At the rear of a warehouse robot one insulating part carries the two charging contacts and the main switch. Datum is the middle of its back face, x sideways, y up. It is held on two steel prongs with M4 threads at (±35, ±16). The contacts are copper strips with round ends, 56 x 14 x 4 mm, at y = ±12, each held by M4 screws at x = ±19 and joined at x = 0 to a hexagonal brass pillar, 7 mm across flats, that runs out to the rear of the block. They carry 58 V and 20 A and must stand slightly proud. The rotary switch sits at x = 65 in a 22.3 mm hole; its thread is 13 mm long with a 6 mm nut, and its knob, 28 mm across, rises 16 mm and should be shielded from knocks. The opening in the robot's cover is 196 x 50 mm, the cover swings 8 mm to each side, and there is 27 mm of depth from the back face. Volume is 400 a year.

Live copper, screw clamping and a switch that is turned by hand call for a stiff insulator that does not creep or soften. Phenolic laminate does this, and at 400 a year it is milled from plate. Nearly all features are cut from the front; the second set-up only faces the back.

The block is 180 x 48 x 24 mm. Two grooves, 3 mm deep and 0.6 mm larger than the strips, locate them and let them stand 1 mm proud. Between the strips a wall of over 9 mm remains.

Each pillar passes through an 8.5 mm hole, clear of its 8.1 mm corners. Strip and pillar therefore clamp metal to metal, and the joint does not depend on the laminate.

The switch sits in a 40 mm well, 18 mm deep. The remaining 6 mm panel suits its thread and nut, and the knob ends just below the face. The four mounting holes are counterbored 10 mm deep, which keeps the screw heads well away from the dock's contacts.

The part in OpenSCAD (millimetres):

```openscad
// Charging block. z points out of the rear; the strips lie in two grooves, beside the main switch's well.

$fn = 96;

STOP_HOLE = 22.3;
CHARGE_W = 180;
CHARGE_H = 48;
CHARGE_T = 24;
CHARGE_SCREW = [35, 16];
// the main switch, sunk in the charging block
SWITCH_Y = 65;
SWITCH_WELL = 40;
SWITCH_PANEL = 6;
STRIP_L = 56;
STRIP_W = 14;
STRIP_SUNK = 3;
STRIP_PITCH = 24;
STRIP_SCREW = 19;
CONTACT_HOLE = 8.5;
CLEAR_4 = 4.5;  // M4 clearance hole
CHARGE_BORE = 8;
CHARGE_BORE_DEPTH = 10;
STRIP_PLAY = 0.6;
eps = 0.01;

module slot(length, width) {
    hull()
        for (side = [-1, 1])
            translate([side * (length - width) / 2, 0])
                circle(d = width);
}

module hole(d) {
    translate([0, 0, -eps])
        cylinder(d = d, h = CHARGE_T + 2 * eps);
}

module counterbore_hole(d, bore, depth) {
    hole(d);
    translate([0, 0, CHARGE_T - depth])
        cylinder(d = bore, h = depth + eps);
}

difference() {
    translate([-CHARGE_W / 2, -CHARGE_H / 2, 0])
        cube([CHARGE_W, CHARGE_H, CHARGE_T]);

    for (y = [-1, 1] * STRIP_PITCH / 2) {
        translate([0, y, CHARGE_T - STRIP_SUNK])
            linear_extrude(STRIP_SUNK + eps)
                slot(STRIP_L + STRIP_PLAY, STRIP_W + STRIP_PLAY);
        for (x = [-1, 1] * STRIP_SCREW)
            translate([x, y, 0])
                hole(CLEAR_4);
        translate([0, y, 0])
            hole(CONTACT_HOLE);
    }

    for (x = [-1, 1] * CHARGE_SCREW[0], y = [-1, 1] * CHARGE_SCREW[1])
        translate([x, y, 0])
            counterbore_hole(CLEAR_4, CHARGE_BORE, CHARGE_BORE_DEPTH);

    translate([SWITCH_Y, 0, 0])
        counterbore_hole(STOP_HOLE, SWITCH_WELL, CHARGE_T - SWITCH_PANEL);
}
```
